A safety scanner hangs head down on the outside of a steel corner plate, and needs a holder. Measure outward from the plate's face, sideways from its middle and up from the floor.

The plate has four M8 threads, 25 to each side, at heights 146 and 209. Above them an opening for the scanner's two plugs begins at 232. The scanner weighs 1.2 kg. Its body is 102 wide, starts 11 out from the plate and fills heights 172 to 266. Each flank has two M5 threads, 28 out, at heights 190 and 215. Below the body is the optical head, up to 95 in diameter and centred 65 out. It sees 270° and is blind for 45° to each side of straight back.

With its plugs already on, the scanner is pushed in from the front. It must not shift when the vehicle jolts. 60 a year, indoors.

Two flanks to hold and one wall to hold them to make a U. I laser-cut it from 3 mm DC01 and fold it twice.

The inside is 102.8 mm wide, so a painted bracket with ordinary folding scatter still lets the 102 mm scanner slide in. The flank screws then draw the 40 mm legs in by 0.4 mm each, and the body is gripped without play.

The U spans heights 178 to 228 and ends 4 mm below the plug opening. The lower M8 threads lie beneath it, so a tongue 76 mm wide runs down to 134. Seen from the head's axis it reaches 32° to each side of straight back, inside the blind sector.

Low button heads suit the M8 screws: they stand 7.4 mm out from the plate, and the scanner's back begins at 11.

The part in FreeCAD (millimetres):

```python
"""Scanner bracket."""

import FreeCAD as App
import Part
from FreeCAD import Vector


def mirrored(*spots):
    """Each spot and its twin across the middle."""
    return [(side * x, y) for x, y in spots for side in (-1, 1)]


CLEAR = {3: 3.4, 4: 4.5, 5: 5.5, 6: 6.6, 8: 9, 10: 11, 12: 13.5, 16: 17.5}
BRACKET_HOLES = mirrored((25, 209), (25, 146))
SCANNER_R = 51
SCANNER_HOLES = [(28, 190), (28, 215)]
BRACKET_T, BRACKET_REACH, BRACKET_Z, BRACKET_TONGUE = 3, 40, (178, 228), (76, 134)
BRACKET_PLAY = 0.4  # on each side of the scanner, for the folds and the powder; its screws draw the legs in
BRACKET_HALF = SCANNER_R + BRACKET_PLAY + BRACKET_T


def block(half, y, radius):
    """A block as high as the legs, from y forwards, with its upright edges at the back rounded."""
    height = BRACKET_Z[1] - BRACKET_Z[0]
    box = Part.makeBox(2 * half, BRACKET_REACH, height, Vector(-half, y, BRACKET_Z[0]))
    edges = [e for e in box.Edges
             if abs(e.CenterOfMass.y - y) < 1e-6 and abs(e.Length - height) < 1e-6]
    return box.makeFillet(radius, edges)


# The folded sheet: inside radius BRACKET_T, outside radius twice that
bracket = block(BRACKET_HALF, 0, 2 * BRACKET_T).cut(block(BRACKET_HALF - BRACKET_T, BRACKET_T, BRACKET_T))

# The tongue, with its lower corners rounded
tongue = Part.makeBox(BRACKET_TONGUE[0], BRACKET_T, BRACKET_Z[0] - BRACKET_TONGUE[1],
                      Vector(-BRACKET_TONGUE[0] / 2, 0, BRACKET_TONGUE[1]))
corners = [e for e in tongue.Edges
           if abs(e.CenterOfMass.z - BRACKET_TONGUE[1]) < 1e-6 and abs(e.Length - BRACKET_T) < 1e-6]
bracket = bracket.fuse(tongue.makeFillet(8, corners)).removeSplitter()

holes = [Part.makeCylinder(CLEAR[8] / 2, BRACKET_T + 2, Vector(x, -1, z), Vector(0, 1, 0))
         for x, z in BRACKET_HOLES]
holes += [Part.makeCylinder(CLEAR[5] / 2, 2 * BRACKET_HALF + 2, Vector(-BRACKET_HALF - 1, y, z), Vector(1, 0, 0))
          for y, z in SCANNER_HOLES]
bracket = bracket.cut(holes)

result = bracket
Part.show(result)
```
